Customers bring a 4 in steel pipe with a 4-8 NPT thread to our pump, and the pump ends in a flat face. Design the piece that joins them. The pump's face is zero: 228.6 mm across, with eight 5/8-11 holes on a 190.5 mm circle, the first 22.5° from the horizontal, and an opening of 119 mm. A full-face rubber gasket, 1.6 mm thick when tight, lies between. Screw heads measure 23.8 mm across the flats.

The pipe is wrench tight after 27.8 mm and may go a little deeper. Water arrives at up to 9.4 bar. The pipe has its own supports, but fitters lean on long wrenches. Outdoor use. The piece should match ASME B16.1 Class 125, so that customers can replace it locally. Our lathe cuts threads no deeper than 2.2 mm. We need 500 a year.

Class 125 is a standard for iron flanges, and it fixes most of this: 228.6 mm across, 23.8 mm thick, eight 19 mm holes on 190.5 mm. Grey iron, sand cast, then turned, threaded, drilled and painted, is the plain way to make it.

A hub 151 mm across raises the threaded length to 33.3 mm. The pipe is tight at 27.8 mm, so 5.5 mm is left before its end reaches the flange's flat face. Round the thread the hub is at least 18.5 mm thick, which stands up to the long wrench. It also leaves 6 mm beside the corners of the screw heads, which sit on a flat face.

The bore tapers 1 in 16 and is widest at the hub, where the pipe enters. The lathe's 2.2 mm falls short of the standard's 2.54 mm depth. I keep taper, pitch diameter and root to the standard and let the crests fall short; thread compound must fill that gap.

Pressure loads each screw with only 0.94 x π/4 x 119²/8 = 1310 N.

CAD program (OpenSCAD, mm):

```openscad
// Inlet flange. Z = 0 is its own flat face, 1.6 mm out from the pump's face; Z points away from the pump.

$fn = 96;

EIGHT = [for (k = [0:7]) 22.5 + 45 * k];
INLET_D = 228.6;
INLET_CIRCLE = 190.5;
INLET_HOLE = 19;
INLET_THICK = 23.8;
INLET_HUB = 151;
INLET_HIGH = 33.3;
INLET_GAUGE = 111.43;
PIPE_DEPTH = 2.54;
PIPE_TAPER = 1 / 16;
FLANGE_EDGE = 2;
eps = 0.1;

function arc(centre, r, from, to, steps = $fn / 4) =
    [for (i = [0:steps]) let (a = from + (to - from) * i / steps) centre + r * [cos(a), sin(a)]];

// The hub's top and root and the flange's upper rim are rounded
module flange_profile() {
    rim = INLET_D / 2;
    hub = INLET_HUB / 2;
    bore = (INLET_GAUGE + PIPE_DEPTH) / 2;
    thick = INLET_THICK;
    high = INLET_HIGH;
    r = FLANGE_EDGE;

    polygon(concat(
        [[bore, high]],
        arc([hub - r, high - r], r, 90, 0),
        arc([hub + r, thick + r], r, 180, 270),
        arc([rim - r, thick - r], r, 90, 0),
        [[rim, 0.5], [rim - 0.5, 0], [bore - PIPE_TAPER * high / 2, 0]]
    ));
}

module flange() {
    rotate_extrude($fn = 360)
        flange_profile();
}

module holes() {
    for (a = EIGHT)
        rotate([0, 0, a])
            translate([INLET_CIRCLE / 2, 0, -eps])
                cylinder(d = INLET_HOLE, h = INLET_HIGH + 2 * eps);
}

difference() {
    flange();
    holes();
}
```
